The sliding leg of a trailer jack, between the lifting nut above and the wheel's fork below. Heights run down from its top edge.

- It slides in a tube of 46.8 mm bore, whose lower end is 346 mm down when the leg is fully in. At least 10 mm must still show there.
- That tube has a rib along its full length, 18 mm from the axis at the crest, 6.8 mm wide, with flanks at 60 degrees. The rib must keep the leg from turning.
- The nut's flange rests on the top edge. Its spigot enters 24 mm, with 41.6 mm diameter and a groove of its own that clears the leg's by 0.2 mm, and has two opposite 8 mm pockets 12 mm down, a quarter turn from the rib.
- A plug enters the lowest 6 mm with a spigot 30 mm square, which clears a groove for the rib. Its flange closes the end and is welded on.
- Load: 4,450 N upward, 52 mm off the axis.
- Rain gets in and must get out.
- Yearly need: 100,000.

Bending governs: 4,450 N at 52 mm is 231 Nm. A 46 mm tube with a 2 mm wall, taken as plain round, sees 79 MPa from that and 16 MPa from the direct load. The groove takes a little off the section, but S235 leaves ample room. The 46 mm size gives 0.4 mm a side in the outer tube.

The groove is rolled into the strip before the seam is welded. It keeps the full wall and costs no separate key. It runs from end to end, so the leg slides on from below, and it has 0.6 mm of play around the rib because neither tube is machined.

The length is 360 mm, which leaves 14 mm showing when wound in. A 5 mm drain is centred 352 mm down, its lower edge 5.5 mm above the plug's flange. With the jack upright, about 2 ml of water stays beside the plug's square spigot, which misses the need. The spigot must fill the bore instead, 41.6 mm round with a groove like the nut's. Its top, 354 mm down, is then 0.5 mm above the drain's lower edge, and the 0.2 mm gap around it holds less than 0.2 ml.

Two 8 mm dents, 1.2 mm deep, are staked into the nut's pockets after fitting. The tube is zinc plated.

The model, in FreeCAD:

```python
"""Inner tube."""

from math import cos, radians, sin, sqrt, tan
import FreeCAD as App
import Part
from FreeCAD import Vector

TUBE_WALL = 2
KEY_FLOOR, KEY_W, KEY_FLANK, KEY_PLAY = 20, 4.5, 60, 0.6  # the first three size the outer tube's rib, as the groove on that tube's outside
STAKE_D = 8
STAKE_DEPTH = 1.2
STAKE_AT = 12
LEG_D, LEG_L = 46, 360
LEG_BORE = LEG_D - 2 * TUBE_WALL
KEYWAY_FLOOR = KEY_FLOOR - TUBE_WALL - KEY_PLAY  # a groove rolled from end to end
KEYWAY_W = KEY_W + 2 * (TUBE_WALL + KEY_PLAY) * tan(radians(KEY_FLANK / 2))
DRAIN_D, DRAIN_AT = 5, LEG_L - 8


def long_edges(shape, x):
    """The edges that run the leg's length at the given x."""
    return [
        e for e in shape.Edges
        if abs(e.Length - LEG_L) < 1e-4 and all(abs(v.X - x) < 1e-4 for v in e.Vertexes)
    ]


def tube_outline(d, floor, width, inset=0):
    """A solid of the leg's length, shaped as a tube's outside with its groove toward +x, or so far inside it."""
    r = d / 2 - inset
    x0 = floor - inset
    y0 = width / 2 + inset * tan(radians(KEY_FLANK / 2))
    # the groove's flank meets the round at (x1, y1)
    slope = radians(90 - KEY_FLANK)
    across = y0 * cos(slope) - x0 * sin(slope)
    along = sqrt(r**2 - across**2)
    x1 = along * cos(slope) - across * sin(slope)
    y1 = along * sin(slope) + across * cos(slope)
    round_side = Part.Arc(Vector(x1, -y1, 0), Vector(-r, 0, 0), Vector(x1, y1, 0)).toShape()
    groove = Part.makePolygon([
        Vector(x1, y1, 0),
        Vector(x0, y0, 0),
        Vector(x0, -y0, 0),
        Vector(x1, -y1, 0),
    ])
    profile = Part.Wire([round_side] + groove.Edges)
    solid = Part.Face(profile).extrude(Vector(0, 0, LEG_L))
    solid = solid.makeFillet(TUBE_WALL + inset, long_edges(solid, x0))
    return solid.makeFillet(2 * TUBE_WALL - inset, long_edges(solid, x1))


def leg_outline(inset=0):
    return tube_outline(LEG_D, KEYWAY_FLOOR, KEYWAY_W, inset)


def stakes(d):
    """A pair of round pins across the wall, centred on diameter d."""
    pin = Part.makeCylinder(
        STAKE_D / 2, 2 * STAKE_DEPTH, Vector(0, -d / 2 - STAKE_DEPTH, STAKE_AT), Vector(0, 1, 0)
    )
    return pin.fuse(pin.mirror(Vector(0, 0, 0), Vector(0, 1, 0)))


staked = True

drain = Part.makeCylinder(DRAIN_D / 2, LEG_D, Vector(0, 0, DRAIN_AT), Vector(0, -1, 0))
tube = leg_outline().cut(leg_outline(TUBE_WALL)).cut(drain)
if staked:
    tube = tube.fuse(stakes(LEG_BORE)).cut(stakes(LEG_D))

result = tube.removeSplitter()
Part.show(result)
```
